Inside a toy's handle pod, a grip's finger pushes the tip of a piston rod back by 15 mm, and this block must make rod and grip return together under a spring. Along the rod's axis, the finger is 9.75 long and 3.6 high and comes from one side, from a tongue 9 mm off the axis to 3 mm past it. Directly behind it the 4.4 mm rod has a 2 mm long knob, then a neck 2.4 long, 3 mm round with 2.2 mm flats; an 8 mm coil spring round the rod pushes forward with 5 to 7 N from the neck on. The pod's cover lies 8.2 mm past the axis, opposite the tongue, and each toy has two blocks, 120,000 a year.

The hard push goes straight from finger to rod tip, so the block only has to carry the spring's 5 to 7 N. ABS is ample for that.

It is a cap, open on the tongue's side, that drops over finger and knob together. Its rear wall is 2 mm thick and fits the 2.4 mm neck through a 2.5 mm slot. The spring presses on this wall, the wall pushes the knob, and the knob pushes the finger forward. No fastener is needed.

Inside, one rib stands off each face of the finger, by 0.13 mm at the finger's tip and 0.24 mm at the open end, and the two, with the slot on the neck's flats, keep the block square on it.

The block reaches to 0.4 mm under the pod's cover and 0.2 mm above the tongue, so once the pod is shut it cannot lift off the neck. It is 16.3 mm long, 12.8 mm wide and 16.6 mm high, so a loose one fits whole into the 31.7 mm small-parts cylinder and could choke a small child: the pod must stay shut over it. Every opening faces the same way, so the mould needs no slides.

The model, in OpenSCAD:

```openscad
/*
Push block. Caps the grip's finger and hooks the master rod's neck, so that the spring draws rod and grip forward.

The rod's axis runs along x at y = 0, z = 5.5; forward is -x, and the block opens toward -z, where the tongue lies.
*/

$fn = 96;

WALL = 1.8;
PLAY = 0.2;
STRUT_Y = 62;
MASTER_Y = 67.5;
MASTER_X = 7;
NECK_D = 3;
NECK_FLATS = 2.2;
NECK = 2.4;
KNOB = 2;
MASTER_NECK = 48;
FORK = 2;
POD_DEPTH = 15.5;
MASTER_DEPTH = MASTER_Y - STRUT_Y;
TONGUE_XS = [-54, -19];
TONGUE = 3.6;
TONGUE_END = STRUT_Y - 3.5;
FINGER_X = MASTER_X - MASTER_NECK - NECK / 2 - KNOB - 0.05;
eps = 0.01;

// The corners of a rectangle at height z, set in by inset.
function box(x, y, z, inset) = [
    [x[0] + inset, y[0] + inset, z],
    [x[1] - inset, y[0] + inset, z],
    [x[1] - inset, y[1] - inset, z],
    [x[0] + inset, y[1] - inset, z]
];

// A drafted block, true at z0, with a chamfer of edge round its far face.
// over: how far it runs on past z0, along the same draft.
module prism(x, y, z0, z1, draft, edge = 0, over = 0) {
    way = sign(z1 - z0);
    lean = (abs(z1 - z0) - edge) * tan(draft);
    levels = concat(
        [[z0 - way * over, -over * tan(draft)], [z1 - way * edge, lean]],
        edge > 0 ? [[z1, lean + edge]] : []
    );
    last = len(levels) - 1;
    rising = [for (k = [0 : last]) levels[way > 0 ? k : last - k]];
    sides = [
        for (k = [0 : last - 1], i = [0 : 3], half = [0, 1])
            let (a = 4 * k + i, b = 4 * k + (i + 1) % 4)
                half == 0 ? [a, a + 4, b + 4] : [a, b + 4, b]
    ];
    polyhedron(
        points = [for (l = rising) each box(x, y, l[0], l[1])],
        faces = concat(
            [[0, 1, 2, 3], [4 * last + 3, 4 * last + 2, 4 * last + 1, 4 * last]],
            sides
        )
    );
}

// The children, and their like on the other side of y = 0.
module twin() {
    children();
    mirror([0, 1, 0]) children();
}

floor = TONGUE_END - STRUT_Y + PLAY;
top = POD_DEPTH - WALL - 0.4;
neck = MASTER_X - MASTER_NECK;
finger = (TONGUE_XS[0] + FINGER_X) / 2;

module block() {
    difference() {
        union() {
            difference() {
                prism([TONGUE_XS[0] - WALL - 0.4, neck + FORK / 2 + 0.1], [-6.4, 6.4],
                      floor, top, draft = 0.5, edge = 0.6);
                prism([TONGUE_XS[0] - 0.3, neck - FORK / 2 + 0.1], [-4.6, 4.6],
                      floor, top - WALL, draft = 0.5, over = eps);
            }
            twin()
                prism([finger - 0.9, finger + 0.9], [TONGUE / 2 + 0.1, 5],
                      top - 1, floor, draft = 0.5);
        }
        prism([neck - 2, neck + 2], [-NECK_FLATS / 2 - 0.15, NECK_FLATS / 2 + 0.15],
              floor, MASTER_DEPTH + NECK_D / 2 + 0.1, draft = 0.5, over = eps);
    }
}

block();
```
